Four legs carry the top plate of a robot arm's floor stand, so 1,600 are needed a year. Each is welded between a foot plate and the top plate, whose faces lie 174 mm apart. On the foot, the leg's centre is 52.5 mm from one end and 64 mm from the nearer side, and a 12 mm vent hole opens 6 mm from that centre. The worst loads are 8.5 kN along the leg in an emergency stop, and 6 kN sideways when a runaway turn meets its end stop. Until the foot is packed underneath, it stands on a levelling screw 160 mm along the foot and 30 mm across it from the leg's centre, which pushes with up to 7.7 kN. The stand is used indoors.

A plain length of square tube does this job with two saw cuts. I take 80 × 80 × 5 mm in S235, 174 mm long.

With both ends welded, the sideways load bends it with 6 kN × 174 / 2 = 520 N m. The levelling screw bends it more, with 7.7 kN × 160 = 1,230 N m along the foot and 7.7 kN × 30 = 230 N m across it. Over a section modulus of about 33,000 mm³ each way, the two add up to 44 MPa at a corner. The load along the leg adds 6 MPa at most, so strength is ample and the stand stays stiff.

The 80 mm width leaves 12.5 mm of foot plate for the weld at the near end. The 70 mm hollow keeps the vent hole open, so air heated by welding can escape.

The part in CadQuery (millimetres):

```python
"""Riser leg."""

import cadquery as cq

RISER_H = 205
RISER_T = 20
PAD_T = 12
LEG_W = 80
LEG_WALL = 5
RISER_SEAT_DEPTH = 1  # the base's seat and its holes are cut after welding
LEG_L = RISER_H + RISER_SEAT_DEPTH - RISER_T - PAD_T

bore = (
    cq.Workplane("XY")
    .rect(LEG_W - 2 * LEG_WALL, LEG_W - 2 * LEG_WALL)
    .extrude(LEG_L)
    .edges("|Z")
    .fillet(LEG_WALL)
)

leg = (
    cq.Workplane("XY")
    .rect(LEG_W, LEG_W)
    .extrude(LEG_L)
    .edges("|Z")
    .fillet(2 * LEG_WALL)
    .cut(bore)
)

result = leg
```
